This lid covers the dust bag in a robot vacuum's dock, and seals it while a blower pulls 20 kPa. Heights from the floor, x and y from the dock's middle, y to the rear; all mm.

The dock's skin below ends at z 325, 272 x 194 in plan with round corners. The bag chamber's rim stands at z 327.7; it is 241 x 148 outside, corners 44.5, and 227 x 134 inside, corners 37.5, centred at y -9.5. A foam gasket 3 thick, glued into your lid, meets it along a middle line of 232 x 139, corners 40, and should be squeezed by about 1. The full bag reaches z 318.

The hinge is two lugs, 5 wide, at x ±30, on 2 mm pins at y 92.5, z 326.6. A step in the skin, x ±78, from y 87.5 to the back and down to z 320.5, gives it room. The lid opens 100 degrees by hand. Magnets of 6 x 3 in the skin, flush at z 325, sit at (±45, -89.2) and attract a pair in the lid. Make 100,000 a year.

20 kPa over 232 x 139 mm presses the lid down with about 600 N. The magnets only start the seal; the vacuum does the rest.

A plain 2.2 mm skin, taken as a strip 139 mm long, would see 48 N mm per mm of width, or 60 MPa. ABS bears about 40. So nine ribs, 1.4 mm thick and 11 mm deep, cross the short way at 22 mm pitch. Each strip then has a section modulus of 57 mm³ for 1,060 N mm, about 19 MPa. The ribs end at z 318.8, just above the bag.

The ceiling at z 329.8 squeezes the gasket to 2.1 mm. A 2 mm skirt hides the joint. On each side of a lug stands a fin 3.3 mm wide with a tight 1.97 mm hole, so the pins stay in the lid and turn in the lugs. Magnet pockets leave a gap of 0.3 mm. It is one ABS moulding, with pins from the sides for the hinge's holes.

The model, in CadQuery:

```python
"""Dock lid."""

import math
import cadquery as cq

DRAFT = 0.6
SHUT = 3  # lean of an edge along which the halves of a mould shut on each other
WALL = 2.0
RUN = 0.2  # play of moulded running fits
GRIP = 0.03  # interference of thin pins and plugs, which are also knurled or shut in at both ends
LUG_W, FIN_W = 5, 3.3  # a lid's hinge: a lug between two fins
PIN_D = 2.0
SIDES = (1, -1)
DOCK_X = 139.4
DOCK_DEPTH = 100.4
DOCK_H = 332
DOCK_CORNER = 69.4
DOCK_FLAT = 25
BASE_Z = 1
SHELL_TOP = 325
HINGE_AT = (92.5, 326.6)
HINGE_X = 30
MAGNETS, MAGNET_D, MAGNET_T, MAGNET_GAP = [(s * 45, -89.2) for s in SIDES], 6, 3, 0.3  # hold the lid on its gasket
CHAMBER_X = 116
CHAMBER_Y = (-79, 60)
CHAMBER_R = 40
CHAMBER_WALL = 2.5
LID_RIB = 11


def sin(degrees):
    return math.sin(math.radians(degrees))


def cos(degrees):
    return math.cos(math.radians(degrees))


def tan(degrees):
    return math.tan(math.radians(degrees))


def polar(r, degrees, about=(0, 0)):
    return about[0] + r * cos(degrees), about[1] + r * sin(degrees)


def level(z):
    return cq.Workplane("XY", origin=(0, 0, z))


def hanging(y, z):
    """A workplane about (0, y, z) that extrudes downward."""
    return cq.Workplane(cq.Plane((0, y, z), (1, 0, 0), (0, 0, -1)))


HINGE_PIN_L = LUG_W + 2 * (FIN_W + RUN)


def plan(z, inset=0):
    """The dock's outline at height z: flat ends, round corners, and a bowed front and back."""
    inset += (z - BASE_Z) * tan(DRAFT)
    cx, r = DOCK_X - DOCK_CORNER, DOCK_CORNER - inset
    drop = DOCK_DEPTH - DOCK_FLAT
    bow = (cx**2 + drop**2 - DOCK_CORNER**2) / (2 * (drop - DOCK_CORNER))
    a = math.degrees(math.acos(cx / (bow - DOCK_CORNER)))

    def at(sx, sy, degrees):
        return sx * (cx + r * cos(degrees)), sy * (DOCK_FLAT + r * sin(degrees))

    return (
        level(z)
        .moveTo(*at(1, 1, 0))
        .threePointArc(at(1, 1, a / 2), at(1, 1, a))
        .threePointArc((0, DOCK_DEPTH - inset), at(-1, 1, a))
        .threePointArc(at(-1, 1, a / 2), at(-1, 1, 0))
        .lineTo(*at(-1, -1, 0))
        .threePointArc(at(-1, -1, a / 2), at(-1, -1, a))
        .threePointArc((0, inset - DOCK_DEPTH), at(1, -1, a))
        .threePointArc(at(1, -1, a / 2), at(1, -1, 0))
        .close()
    )


LID_Z = (SHELL_TOP + 0.4, DOCK_H - 2.2)  # its skirt's edge and its ceiling

low, under = LID_Z
y = HINGE_AT[0]

lid = plan(low).extrude(DOCK_H - low, taper=DRAFT).faces(">Z").edges().fillet(1.2)
hollow = plan(low, WALL).extrude(under - low, taper=DRAFT).faces(">Z").edges().fillet(WALL / 2)
hinge_notch = (
    level(low)
    .center(0, (y - 8 + 110) / 2)
    .rect(2 * 77, 110 - (y - 8))
    .extrude(under - low, taper=SHUT)
)
lid = lid.cut(hollow).cut(hinge_notch)

for s in SIDES:
    for start in (LUG_W / 2 + RUN, -HINGE_PIN_L / 2):
        fin = (
            cq.Workplane("YZ", origin=(s * HINGE_X + start, 0, 0))
            .moveTo(y - 22, under + 1)
            .lineTo(y - 22, under)
            .lineTo(y - 5.5, low)
            .lineTo(*polar(2.7, 245, HINGE_AT))
            .threePointArc(polar(2.7, 300, HINGE_AT), polar(2.7, 0, HINGE_AT))
            .lineTo(y + 2.8, under + 1)
            .close()
            .extrude(FIN_W)
        )
        lid = lid.union(fin)

# ribs that reach into the bag chamber, bear its vacuum and prop its rim
inset = CHAMBER_WALL + 0.3
chamber_outline = (
    cq.Sketch()
    .rect(2 * (CHAMBER_X - inset), CHAMBER_Y[1] - CHAMBER_Y[0] - 2 * inset)
    .vertices()
    .fillet(CHAMBER_R - inset)
)
room = hanging(sum(CHAMBER_Y) / 2, under + 1).placeSketch(chamber_outline).extrude(LID_RIB + 2, taper=1.2)
ribs = (
    hanging(-10, under)
    .pushPoints([(x, 0) for x in range(-88, 89, 22)])
    .rect(1.4, 160)
    .extrude(LID_RIB, taper=DRAFT)
    .intersect(room)
)
lid = lid.union(ribs)

tip = SHELL_TOP + MAGNET_GAP
posts = level(tip).pushPoints(MAGNETS).circle((MAGNET_D + 2.4) / 2).extrude(under - tip, taper=-DRAFT)
lid = lid.union(posts)

for s in SIDES:
    inner = HINGE_X - 7
    hinge_hole = (
        cq.Workplane("YZ", origin=(s * inner, 0, 0))
        .center(*HINGE_AT)
        .circle((PIN_D - GRIP) / 2)
        .extrude(s * (180 - inner))
    )
    lid = lid.cut(hinge_hole)

pockets = level(SHELL_TOP).pushPoints(MAGNETS).circle((MAGNET_D + 0.1) / 2).extrude(MAGNET_GAP + MAGNET_T)
bores = level(SHELL_TOP).pushPoints(MAGNETS).circle((MAGNET_D - 1) / 2).extrude(under - SHELL_TOP)
lid = lid.cut(pockets).cut(bores)

result = lid
```
